- Recess in an aircraft's belly for an emergency stop button. Ground crew must reach it quickly, but nothing may knock it by accident.
- Datum: centre of the opening, on the skin's inner face.
- Skin: 0.8 mm aluminium, curved to a radius of 3,950 along the opening's length.
- Opening: a round-ended slot, 100.8 × 60.8. The part goes in from behind.
- Button: 16 mm body, 30 mm head that stands 27 above its seat, panel no thicker than 3.5.
- A frame tube runs 52 mm to one side of the centre.
- Hand push up to 150 N, inward.
- Sun, rain, -10 to 45 °C.
- Six a year.

Six a year won't pay for a mould, so the cup is printed. ASA stands the sun.

The seat lies 44 mm down, which puts the top of the head about 18 mm below the skin's outside. The cup is 86 × 46 inside. It leaves 8 mm at the head's sides and 28 mm at its ends, where a finger fits. Floor and side walls are 3 mm, within the button's limit.

A flange reaches 5.6 mm past the slot all round and follows the skin's curve, so the glue line stays even. A push on the button pulls this joint open: 150 N over about 1,600 mm² is 0.09 MPa. A lip fills the slot and stands 3 mm outside, shielding the cut edge of the sheet.

The cup prints standing on its floor. The flange's underside rises at 45 degrees, so it needs no support.

The part in CadQuery (millimetres):

```python
"""Stop pocket."""

import cadquery as cq

SECTION = [(34, -1122, 0), (316, -33, 3950), (261, 789, 650), (171, 1042, 370), (-26, 1212, 100),  # corners: x, z, radius
           (-150, 1004, 410), (-214, 564, 2050), (-111, -648, 3000), (-32, -1122, 0)]
OVAL = (100, 60)
OVAL_DEEP = 44
BUTTON_HOLE = 16.2
LIP = 7
LIP_OUT = 4
POCKET_FLOOR = 3
POCKET_FLANGE = 6


def pocket(length, width, depth, hole):
    """A cup that is bonded in behind the belly panel, with a lip that stands through it."""
    def outline(grow):
        if length > width:
            return (cq.Sketch().rect(length + 2 * grow, width + 2 * grow)
                    .vertices().fillet(width / 2 + grow - 0.01))
        return cq.Sketch().circle(width / 2 + grow)

    def block(z, grow, height):
        return cq.Workplane("XY", origin=(0, 0, z)).placeSketch(outline(grow)).extrude(height)

    radius, wall = SECTION[1][2], 3
    slope = POCKET_FLANGE + LIP - wall
    belly = cq.Workplane("XZ", origin=(0, 0, -radius)).circle(radius).extrude(length, both=True)
    return (
        cq.Workplane("XY", origin=(0, 0, -slope - 2))
        .placeSketch(outline(wall - LIP), outline(POCKET_FLANGE).moved(cq.Location(cq.Vector(0, 0, slope))))
        .loft(ruled=True)
        .union(block(-2, POCKET_FLANGE, 2))
        .union(block(-depth - POCKET_FLOOR, wall - LIP, depth))
        .intersect(belly)  # the flange follows the belly
        .union(block(-2, 0, LIP_OUT + 2))
        .cut(block(-depth, -LIP, depth + LIP_OUT))
        .cut(cq.Workplane("XY").circle(hole / 2).extrude(2 * depth, both=True))
    )


result = pocket(*OVAL, OVAL_DEEP, BUTTON_HOLE + 0.2)
```
